- Back half of the insulating case of a 250 A three-pole breaker. Datum: centre of the back; x across, y toward the line end, z out (mm).
- Panel: four M4 screws on 35 x 126. Room: 120 x 185.
- Poles at x 0 and ±35. Copper terminals, 22 wide, 3.5 thick at the line end and 3 at the load end, with their lug face at z 24. M8 bolts at y ±72, 12 N m; nuts 13 across flats, 6.8 high, under the copper. Bars up to 25 wide.
- Crossbar journals 11.9 diameter, axis y -11, z 20, pressed toward the panel.
- Steel frame feet on z 22, screwed at x ±19.5, y -22.5 and 12.5.
- Live screws from behind at each pole: M4 at y ±36.5, heads 9, and M3 at y ±61.5, heads 5.6 on 7 washers; insulating films, 104 x 50 x 0.5, cover them.
- Front half meets it at z 40, with a 1.7 thick lip reaching 5 inside. Eight 2.9 tapping screws hold it, at x ±49.8, y ±55.7 and x ±17.5, y ±71.5, and reach 9 into the base.
- At each pole: an arc chute from y 22.5 to 49.6, and fibre vent and end plates, 27.2 x 1.5, on z 24 at y ±59.75.
- Trip bar 5.9 diameter, axis y -35, z 46. The crossbar's outer arm pins start at x ±23.9.
- Arcs; copper at 110 °C.
- 100,000 a year.

Arcs, hot copper and steady clamping rule out a thermoplastic that creeps, so the base is compression moulded in glass polyester. Everything opens to the front or back, with 0.5 degrees of draft on most walls and no undercuts.

Side walls are 3 and partitions 2.7 at the top, which leaves a 33 wide middle channel for the mechanism. The crossbar drops into open seats of 12.2 diameter, and the closed mechanism holds it down there.

Hexagonal pockets, 13.4 across flats, hold the terminal nuts. If a pocket took all 12 N m, at about 2.5 lever on six flats, each would carry 12,000 / (6 x 2.5) = 800 N. Over half a flat, 3.75 x 6.8, that averages about 31 MPa.

The live M4 screws are countersunk below 0.6 deep recesses and the M3 ones seat at z 11.9, so the 0.5 films lie under the back face and the base sits flat on the panel. Pads rise to z 22 under the frame's feet.

CAD program (CadQuery, mm):

```python
"""Base."""

import math

import cadquery as cq

WIDTH, LENGTH, PITCH = 107, 165, 35
POLES, SIDES = (-PITCH, 0, PITCH), (-1, 1)
SEAM = 40
DRAFT = 0.5
FIXING_Y, FIXING_D = 63, 4.5  # four M4 panel screws on 35 x 126
FIXINGS = [(i * PITCH / 2, j * FIXING_Y) for i in SIDES for j in SIDES]
TERMINAL_Y = 72
NOTCH_X, NOTCH_Y, SLOT_SCREW_Y = 49.8, 55.7, 71.5
COVER_SCREWS = [(i * x, j * y) for x, y in ((NOTCH_X, NOTCH_Y), (PITCH / 2, SLOT_SCREW_Y)) for i in SIDES for j in SIDES]
BLANK_L = 22
PRY_Y, PRY_L, PRY_H = 41, 15.5, 5
FLOOR = 4
PARTITION = 2.7
WALL = 3
MIDDLE_W = 33
CHAMBER_L = 103.8
NECK_W = 23
BAY_W = 25.6  # for bars and narrow-palm cable lugs to 25 wide
EXIT_WALL = 5
SHEET_W, SHEET_L, SHEET_Y, SHEET_R = 104, 50, 44.5, 10  # insulating sheets on the back, reaching 12.5 past the foot screws
SHEET_RECESS = 0.6
PILOT = 2.5
TERMINAL_Z = 24
TERMINAL_W = 22
LINE_T = 3.5
LINE_R = 3
LOAD_T = 3
ENDS = ((1, LINE_T), (-1, LOAD_T))
STRAP_SCREW_Y = 61.5
STRAP_SCREW_SEAT = 11.9
NUT_H = 6.8
FOOT_SCREW_D, FOOT_SCREW_Y, FOOT_SCREW_HEAD, FOOT_SCREW_Z = 4, 36.5, 9, 0.7  # countersunk, so it locates the strip too
DROP_Y = 55
CHUTE_FRONT = 22.5
FIBRE_T = 1.5
END_PLATE_Y = 59.75
END_PLATE_W = 27.2
BAR = cq.Vector(-11, 20)
TRIP = cq.Vector(-35, 46)
JOURNAL_D = 12
TRIP_D = 6
RIB_X, RIB_Y, RIB_TOP = 23.5, 2.2, 27  # ribs that keep the outer arm pins off the partitions, for creepage
FRAME_X = 14.4
FEET_Y, FEET_Z, FEET_W, FEET_X, FEET_SCREW_X = (-22.5, 12.5), 22, 7, 22.4, 19.5


def level(z):
    return cq.Workplane("XY", origin=(0, 0, z))


def rounded_outline(plan, corners, inset, radius=0.8):
    """Draws a square-cornered outline, given anticlockwise, with rounded corners and this far inside."""
    corners = [cq.Vector(x, y) for x, y in corners]
    for i, corner in enumerate(corners):
        before = (corner - corners[i - 1]).normalized()
        after = (corners[(i + 1) % len(corners)] - corner).normalized()
        r = radius - inset * before.cross(after).z  # inner corners grow, outer ones shrink
        centre = corner + (after - before) * radius
        start = centre - after * r
        middle = centre + (before - after) * (r / math.sqrt(2))
        end = centre + before * r
        plan = plan.lineTo(start.x, start.y) if i else plan.moveTo(start.x, start.y)
        plan = plan.threePointArc((middle.x, middle.y), (end.x, end.y))
    return plan.close()


def channel(corners):
    """A pole channel from the seam to the floor, narrowing by the draft."""
    inset = (SEAM - FLOOR) * math.tan(math.radians(DRAFT))
    top = rounded_outline(level(SEAM), corners, 0)
    return rounded_outline(top.copyWorkplane(level(FLOOR)), corners, inset).loft(ruled=True)


base = level(SEAM).rect(WIDTH, LENGTH).extrude(-SEAM, taper=DRAFT)

# the grooves in the outside widen towards the back
lean = SEAM * math.tan(math.radians(DRAFT))
for tool in (
    level(0).rarray(WIDTH + 1, LENGTH - 5.6, 2, 2).circle(2.1 + lean),  # grooves along the corners
    level(0).rarray(WIDTH, LENGTH, 2, 2).rect(1.4 + 2 * lean, 5.6 + 2 * lean),
    level(0).rarray(PITCH, LENGTH - 8, 2, 2).circle(2 + lean),  # keyways for phase barriers
    level(0).rarray(PITCH, LENGTH, 2, 2).rect(2.4 + 2 * lean, 8 + 2 * lean),
    level(0).pushPoints([(i * WIDTH / 2, 0) for i in SIDES]).rect(1.4 + 2 * lean, 50 + 2 * lean),  # wire channels down the sides
):
    base = base.cut(tool.extrude(SEAM, taper=DRAFT))

# wire channel across the back
base = base.cut(cq.Workplane("XY").box(WIDTH, 11, 4).translate((0, -13, 0)))

# pry notches
base = base.cut(
    level(SEAM)
    .pushPoints([(i * WIDTH / 2, PRY_Y) for i in SIDES])
    .rect(2.4 - 2 * 0.8, PRY_L - 2 * 0.8)
    .offset2D(0.8)
    .extrude(-PRY_H, taper=1)
)

# pole channels
neck, neck_end = NECK_W / 2, DROP_Y + 0.7
middle, chamber_end = MIDDLE_W / 2, CHAMBER_L / 2
middle_channel = channel([
    (neck, -neck_end), (neck, -chamber_end), (middle, -chamber_end),
    (middle, chamber_end), (neck, chamber_end), (neck, neck_end),
    (-neck, neck_end), (-neck, chamber_end), (-middle, chamber_end),
    (-middle, -chamber_end), (-neck, -chamber_end), (-neck, -neck_end),
])
inner, outer = middle + PARTITION, WIDTH / 2 - WALL
blank = WIDTH / 2 - EXIT_WALL
boss_x, boss_y = FEET_X + 1.8, FEET_W / 2 + 1.8
bosses = []  # partitions, with bosses round the mechanism's feet
for y in reversed(FEET_Y):
    bosses += [(inner, y + boss_y), (boss_x, y + boss_y), (boss_x, y - boss_y), (inner, y - boss_y)]
side_channel = channel(
    [
        (PITCH + neck, -neck_end), (PITCH + neck, -chamber_end), (outer, -chamber_end),
        (outer, -BLANK_L / 2), (blank, -BLANK_L / 2), (blank, BLANK_L / 2), (outer, BLANK_L / 2),
        (outer, chamber_end), (PITCH + neck, chamber_end), (PITCH + neck, neck_end),
        (PITCH - neck, neck_end), (PITCH - neck, chamber_end), (inner, chamber_end),
    ]
    + bosses
    + [(inner, -chamber_end), (PITCH - neck, -chamber_end), (PITCH - neck, -neck_end)]
)
base = base.cut(middle_channel).cut(side_channel).cut(side_channel.mirror("YZ"))

# terminal bays with their nut pockets
for end, strap in ENDS:
    places = [(x, end * TERMINAL_Y) for x in POLES]
    seat = TERMINAL_Z - strap
    for width, length in ((NECK_W, 2 * (TERMINAL_Y - DROP_Y + 1)), (BAY_W, 2 * (TERMINAL_Y - END_PLATE_Y))):
        base = base.cut(level(SEAM).pushPoints(places).rect(width, length).extrude(seat - SEAM, taper=DRAFT))
    base = base.cut(
        level(seat).pushPoints(places).polygon(6, 2 * 6.7 / math.cos(math.pi / 6)).extrude(-NUT_H, taper=DRAFT)
    )
    base = base.cut(level(TERMINAL_Z).pushPoints(places).circle(4.6).extrude(5 - TERMINAL_Z, taper=DRAFT))

# room for the conductors' bends
base = base.cut(
    level(TERMINAL_Z - LINE_T).pushPoints([(x, DROP_Y) for x in POLES]).box(TERMINAL_W + 0.4, 2 * LINE_R, 5)
)

# grooves for the vent and end plates
base = base.cut(
    level(SEAM)
    .rarray(PITCH, 2 * END_PLATE_Y, 3, 2)
    .rect(END_PLATE_W + 0.6, FIBRE_T + 0.5)
    .extrude(TERMINAL_Z - SEAM, taper=DRAFT)
)

# ribs in front of the chutes and pads under the mechanism's feet
base = base.union(
    level(FLOOR)
    .pushPoints([(x + i * 14.3, CHUTE_FRONT - 1.2) for x in POLES for i in SIDES])
    .rect(5.8, 2)
    .extrude(FEET_Z - FLOOR, taper=DRAFT)
)
base = base.union(
    level(FLOOR)
    .pushPoints([(i * MIDDLE_W / 2, y) for i in SIDES for y in FEET_Y])
    .rect(3, FEET_W)
    .extrude(FEET_Z - FLOOR, taper=DRAFT)
)

# ribs at the outer arm pins
base = base.union(
    level(FLOOR)
    .pushPoints([(i * (RIB_X + PITCH / 2) / 2, (RIB_Y + FEET_Y[1]) / 2) for i in SIDES])
    .rect(RIB_X - PITCH / 2 - 2 * 0.8, FEET_Y[1] - RIB_Y - 2 * 0.8)
    .offset2D(0.8)
    .extrude(RIB_TOP - FLOOR, taper=DRAFT)
)

# pockets for the feet
base = base.cut(
    level(SEAM)
    .pushPoints([(i * (FRAME_X + FEET_X + 0.3) / 2, y) for i in SIDES for y in FEET_Y])
    .rect(FEET_X + 0.3 - FRAME_X, FEET_W + 0.6)
    .extrude(FEET_Z - SEAM, taper=DRAFT)
)

# crossbar seats, which the closed toggle presses the journals into
seat_z = BAR.y + 0.1
seat_h = SEAM - BAR.y
mouth = (JOURNAL_D + 0.7) / 2
throat = mouth - seat_h / math.tan(math.radians(89.3))
base = base.cut(
    cq.Workplane("YZ").center(BAR.x, seat_z).circle(JOURNAL_D / 2 + 0.1).extrude(FEET_X + 3, both=True)
)
base = base.cut(
    cq.Workplane("YZ")
    .center(BAR.x, seat_z)
    .polyline([(-throat, 0), (throat, 0), (mouth, seat_h), (-mouth, seat_h)])
    .close()
    .extrude(FEET_X + 3, both=True)
)

# tongues that shut the partitions behind the trip bar
base = base.union(
    level(SEAM)
    .pushPoints([(i * (MIDDLE_W + PARTITION) / 2, TRIP.x) for i in SIDES])
    .rect(PARTITION, TRIP_D + 0.2)
    .extrude(TRIP.y - TRIP_D / 2 - 0.3 - SEAM, taper=DRAFT)
)

# screw holes
base = base.cut(level(SEAM).pushPoints(COVER_SCREWS).circle(PILOT / 2).extrude(-10))
base = base.cut(
    level(FEET_Z)
    .pushPoints([(i * FEET_SCREW_X, y) for i in SIDES for y in FEET_Y])
    .circle(PILOT / 2)
    .extrude(-9)
)
base = base.cut(level(SEAM).pushPoints(FIXINGS).circle(FIXING_D / 2 + 0.35).extrude(-SEAM, taper=DRAFT))
for radius, top in ((1.9, TERMINAL_Z), (3.9, STRAP_SCREW_SEAT)):  # the strap screws are sunk well clear of the panel
    base = base.cut(level(0).rarray(PITCH, 2 * STRAP_SCREW_Y, 3, 2).circle(radius).extrude(top, taper=DRAFT))

# recesses for the back sheets
base = base.cut(
    level(0)
    .pushPoints([(0, j * SHEET_Y) for j in SIDES])
    .rect(SHEET_W - 2 * SHEET_R, SHEET_L - 2 * SHEET_R)
    .offset2D(SHEET_R + 0.3)
    .extrude(SHEET_RECESS)
)
back = cq.Workplane(cq.Plane(origin=(0, 0, SHEET_RECESS), xDir=(1, 0, 0), normal=(0, 0, -1)))
base = (
    base.copyWorkplane(back)
    .rarray(PITCH, 2 * FOOT_SCREW_Y, 3, 2)
    .cskHole(FOOT_SCREW_D + 0.4, FOOT_SCREW_HEAD + 2 * (FOOT_SCREW_Z - SHEET_RECESS), 90, FLOOR)
)

# coring between the terminals
base = base.cut(
    level(0)
    .rarray(PITCH, 2 * SLOT_SCREW_Y - 1, 2, 2)
    .rect(6.5 - 2 * 1.5, 7 - 2 * 1.5)
    .offset2D(1.5)
    .extrude(SEAM - 13, taper=DRAFT)
)

result = base
```
